- Joins three things at the front of a chiller: the pipe from the tank, the sight glass that shows its level, and the drain cock.
- Datum: x back from the unit's front face, y left from the middle, z up from the bench.
- Level pipe: 8 mm outside, 6 bore, horizontal at y 62, z 200. It comes from behind and ends at x 21.
- Sight glass: 8 mm outside, 5 bore, vertical at x 12, y 62. Its foot is at z 203, and it must pull out upward. Pipe and glass taper to 7.2 mm over the last 1.5 mm of the ends that enter the block.
- Drain cock: M10x1 male with a 10×14 sealing washer, pointing down at x 15, y 62.
- Mounting: steel wall at x 30 with M4 nuts at y 50.5 and 73.5, z 200, reached from the front.
- Room: x 3 to 30, above z 185. The top must close the foot of the glass's trough at z 213.
- Water-glycol, -20 to 40 °C, standing up to z 301.
- 2,000 a year.

Pipe, glass and cock meet at right angles, so the part is a block of 25 × 34 × 27 mm with three bores that run into one another. The pressure is only 1,000 × 9.81 × 0.10 = 1 kPa, so push-in O-ring joints are enough, and the glass can be pulled out without tools.

Both tubes enter 8.4 mm seats, 10 deep. In each seat a groove of 10.4 mm takes a 7.5 × 1.5 O-ring. The gap round an 8 mm tube is 1.2 mm there, which squeezes the ring by 0.3. The pipe ends 1 mm short of its seat's floor, so its length may vary.

The block is milled from acetal. Coolant does not corrode it, it takes the M10x1 thread directly, and it conducts little cold to the front. The grooves are undercuts in crossing bores, which would make a mould complicated for 2,000 a year.

Two M4 screws sit in counterbores 10 mm deep, so their heads stay inside the block. The thread for the cock is 9 mm deep.

The part in OpenSCAD (millimetres):

```openscad
// Gauge block. The origin is where the axes of glass and level pipe cross,
// at x 12, y 62, z 200 in the unit; the axes point the same way as the unit's.

$fn = 96;

UP = [0, 0, 0];
DOWN = [180, 0, 0];
FORE = [0, -90, 0];
AFT = [0, 90, 0];
SIDES = [-1, 1];
FRONT = 30;
GLASS_X = 12;
GLASS_BORE = 5;
BLOCK = [25, 34, 27];  // joins level pipe, glass and drain cock
BLOCK_FOOT = -14;
BLOCK_SCREW_Y = 11.5;
COCK_X = 15;
TUBE_SEAT = [8.4, 10];  // diameter and length, for O-rings 7.5 x 1.5
SEAL_GROOVE = [10.4, 2];
SEAL_DEPTH = 4;
CROSS_BORE = [5.5, 21];
HEAD_SEAT = 10;
COCK_TAPPED = 9;  // M10x1
BLOCK_TOP = BLOCK_FOOT + BLOCK[2];
back = FRONT - GLASS_X;
eps = 0.01;

// The place of a round piece whose z points along way.
module at(point, way = UP) {
    translate(point) rotate(way) children();
}

// A stepped hole that goes down from z = 0; both depths count from there.
module counter_bore_hole(r, seat_r, seat_depth, depth) {
    translate([0, 0, -depth]) cylinder(r = r, h = depth + eps);
    translate([0, 0, -seat_depth]) cylinder(r = seat_r, h = seat_depth + eps);
}

// A bore with a tube seat and its O-ring groove.
module tube_hole(bore, depth) {
    counter_bore_hole(bore / 2, TUBE_SEAT[0] / 2, TUBE_SEAT[1], depth);
    translate([0, 0, -SEAL_DEPTH])
        cylinder(d = SEAL_GROOVE[0], h = SEAL_GROOVE[1], center = true);
}

difference() {
    translate([back - BLOCK[0], -BLOCK[1] / 2, BLOCK_FOOT]) cube(BLOCK);

    at([0, 0, BLOCK_TOP]) tube_hole(GLASS_BORE, BLOCK_TOP);
    at([back, 0, 0], AFT) tube_hole(CROSS_BORE[0], CROSS_BORE[1]);

    at([COCK_X - GLASS_X, 0, BLOCK_FOOT], DOWN)
        counter_bore_hole(4.5, 5, COCK_TAPPED, -BLOCK_FOOT);

    for (s = SIDES)
        at([back - BLOCK[0], s * BLOCK_SCREW_Y, 0], FORE)
            counter_bore_hole(GLASS_BORE / 2, TUBE_SEAT[0] / 2, HEAD_SEAT, BLOCK[0] + eps);
}
```
